Cover the wiring behind a robot arm's pedestal; some of it carries 220 V. The box tucks into a plate whose pocket is 111.6 × 176.1 mm with 7 mm corners, 14.5 mm deep, from 4.7 to 180.8 mm above the bench. Depths count outward from the pocket's edge. M3 screws enter through both sides at depth −10, at heights 40, 85 and 130 mm. A fixed panel carries the sockets, and the box must draw off over them. Their nuts measure 32, 27, 19 and 17 mm across flats and end at depth 126.9. They sit at (0, 92), (0, 45), (−18, 140) and (18, 140), as side and height. The panel's front lies at 124.4; it is 76 mm wide, but 46 mm between heights 56 and 120. The box also carries a 50 × 56 mm circuit board with two holes 42 mm apart, and needs a spare 16 mm cable entry, which a blind rubber grommet for a 3 mm wall closes until it is used. Volume: 200 a year.

A deep five-sided cover with even walls suits moulding, and live wiring calls for a flame-retardant grade, so it is ABS V0 with 3 mm walls.

The rim is 111 × 175.5 mm and enters the pocket by 13.7 mm, which leaves 0.8 mm for the gate's vestige. All sides lean by 1° so that the box leaves the mould. The end wall lies from depth 125 to 128, just in front of the panel.

The nuts reach into that wall, so the openings are 40, 36, 28 and 26 mm wide. The nuts' corners then pass as the box is drawn off.

The board's two countersunk holes are in one side wall, centred at height 88. There the board passes the panel's narrow waist. Six 4 mm holes near the rim take brass inserts, because threads in ABS would not last repeated opening. The spare entry is in the top. A finger would pass through it to the live wiring, so the grommet stays in until a cable gland takes its place.

CAD program (FreeCAD, mm):

```python
"""Rear box. A cover: only the board is fixed to it, on plugs and slack leads."""

import math
import FreeCAD as App
import Part
from FreeCAD import Vector

NEAR, FAR = -1, 1
SIDES = (NEAR, FAR)
CLEAR = {2.5: 2.9, 3: 3.4, 4: 4.5, 5: 5.5, 6: 6.6}
INSERT_D = 4
DRAFT = 1
SLOPE = math.tan(math.radians(DRAFT))
BOX_L = 128
BOX_W = 111
BOX_Z = (5, 180.5)
BOX_WALL = 3
BOX_EDGE = 7
BOX_CORNERS = (7.5, 16)
BOX_TUCK = 13.7
SPARE_HOLE, SPARE_D = (72, 30), 16  # for a gland
BOX_SCREW_X, BOX_SCREW_Z = -10, (40, 85, 130)
BOARD_X, BOARD_Z, BOARD_HOLES = 35.5, 88, 42
POWER_AT, ENCODER_AT, SIGNAL_AT, AIR_AT = (0, 92), (0, 45), (-18, 140), (18, 140)
POWER_SOCKET = (28, 33, 15, 16)
ENCODER_SOCKET = (24, 28, 13, 19)
SIGNAL_SOCKET = (16, 19, 11.5, 8)
UNION_D = 14
PLUG_ROOM = 12


def prism(points, direction):
    return Part.Face(Part.makePolygon(points + points[:1])).extrude(direction)


def countersunk(m, depth, point, direction):
    """The room of a countersunk hole, from a point on the surface inwards."""
    sink = (2.24 * m - CLEAR[m]) / 2
    head = Part.makeCone(2.24 * m / 2, CLEAR[m] / 2, sink, point, direction)
    shank = Part.makeCylinder(CLEAR[m] / 2, depth - sink, point + direction * sink, direction)
    return [head, shank]


PANEL_HOLES = [(POWER_SOCKET[0], POWER_AT), (ENCODER_SOCKET[0], ENCODER_AT), (SIGNAL_SOCKET[0], SIGNAL_AT), (UNION_D, AIR_AT)]
BOX_SIDE = App.Placement(Vector(-BOX_TUCK, -BOX_W / 2, 0), App.Rotation(Vector(0, 0, 1), DRAFT))
BOX_TOP = App.Placement(Vector(-BOX_TUCK, 0, BOX_Z[1]), App.Rotation(Vector(0, 1, 0), DRAFT))


def box_body(wall):
    """The rear box's outside, or with a wall its room."""
    start, end = -BOX_TUCK, BOX_L - wall
    low, high = BOX_Z[0] + wall, BOX_Z[1] - wall
    lean = (end - start) * SLOPE
    body = prism([
        Vector(start, -BOX_W, low),
        Vector(start, -BOX_W, high),
        Vector(end, -BOX_W, high - lean),
        Vector(end, -BOX_W, low + lean),
    ], Vector(0, 2 * BOX_W, 0))
    for r, z in zip(BOX_CORNERS, (low + lean, high - lean)):
        corner = Vector(end, 0, z)
        body = body.makeFillet(r - wall, [e for e in body.Edges if (e.CenterOfMass - corner).Length < 0.01])

    # the sides lean in by the draft too
    half = BOX_W / 2 - wall
    back, front = half + SLOPE, half - lean - SLOPE
    plan = prism([
        Vector(start - 1, -back, 0),
        Vector(end + 1, -front, 0),
        Vector(end + 1, front, 0),
        Vector(start - 1, back, 0),
    ], Vector(0, 0, BOX_Z[1] + 10))
    body = body.common(plan).Solids[0]
    flanks = [e for e in body.Edges if abs(e.CenterOfMass.y) > 1 and e.CenterOfMass.x > start + 1]
    return body.makeFillet(BOX_EDGE - wall, flanks)


outside, room = box_body(0), box_body(BOX_WALL)
box = outside.cut(room)

holes = []
insert_y = BOX_W / 2 - (BOX_SCREW_X + BOX_TUCK) * SLOPE
for side in SIDES:
    for z in BOX_SCREW_Z:
        point = Vector(BOX_SCREW_X, side * (insert_y + 1), z)
        holes.append(Part.makeCylinder(INSERT_D / 2, BOX_WALL + 2, point, Vector(0, -side, 0)))

inward = BOX_SIDE.Rotation.multVec(Vector(0, 1, 0))
for k in (-1, 1):
    point = BOX_SIDE.multVec(Vector(BOX_TUCK + BOARD_X, 0, BOARD_Z + k * BOARD_HOLES / 2))
    holes += countersunk(3, BOX_WALL + 1, point, inward)

for d, (y, z) in PANEL_HOLES:
    point = Vector(BOX_L + 1, y, z)
    holes.append(Part.makeCylinder((d + PLUG_ROOM) / 2, BOX_WALL + 2, point, Vector(-1, 0, 0)))

point = BOX_TOP.multVec(Vector(BOX_TUCK + SPARE_HOLE[0], SPARE_HOLE[1], 1))
down = BOX_TOP.Rotation.multVec(Vector(0, 0, -1))
holes.append(Part.makeCylinder(SPARE_D / 2, BOX_WALL + 2, point, down))

for hole in holes:
    box = box.cut(hole)

result = box
Part.show(result)
```
